Seal the joint between a cast connector box and the base plate under it, on a motor that is splashed with coolant and oil. The box may be mounted in any of four directions, a quarter turn apart, and must be tight in each.

Everything is centred on the box's foot, which is 70 square. Its four M4 screws stand at ±30, in holes of 4.5. The opening in the foot reaches furthest toward one side: to 29.5 from the centre over a width of ±17, and to 26 over ±22.75.

The base will get a groove 1.55 deep, milled to follow your outline with 0.8 of room on each side. Box and base meet metal to metal, for earthing. Groove and sheet together may take 0.25 off the squeeze. 3,000 a year.

Four directions ask for a shape that repeats every quarter turn, so the gasket is a square frame, 66.4 each way. NBR stands oil and coolant, and a steel-rule die cuts it from sheet.

The corners decide the shape. The frame must pass inside the screw holes, or each screw would be a leak, yet outside the opening. An outer radius of 20.5 keeps it 1.7 from the holes. The inner radius of 17.5 passes the opening's corner by only about 0.2, so the centring matters. On the straight sides the groove leaves a lip of 1 to the foot's edge.

The band is 3 wide. At 2 thick in a 1.55 groove it is squeezed by 0.45, and at least 0.2 remains when the tolerances go against it. The 0.8 of room on each side lets the rubber spread, so the metal faces can close.

The model, in FreeCAD:

```python
"""Foot gasket."""

import FreeCAD as App
import Part
from FreeCAD import Vector

FRAME_GASKET = 2
FRAME_GASKET_BAND = 3
FOOT_GASKET = (66.4, 66.4, 20.5, 0)  # under the box, which it seals whichever of the four ways the socket faces


def rounded_block(wide, long, radius, middle, height):
    block = Part.makeBox(wide, long, height, Vector(-wide / 2, middle - long / 2, 0))
    corners = [e for e in block.Edges if abs(e.BoundBox.ZLength - height) < 0.01]
    return block.makeFillet(radius, corners)


def gasket_frame(frame, height):
    wide, long, radius, middle = frame
    inset = FRAME_GASKET_BAND
    outer = rounded_block(wide, long, radius, middle, height)
    inner = rounded_block(wide - 2 * inset, long - 2 * inset, radius - inset, middle, height)
    return outer.cut(inner)


gasket = gasket_frame(FOOT_GASKET, FRAME_GASKET)

result = gasket
Part.show(result)
```
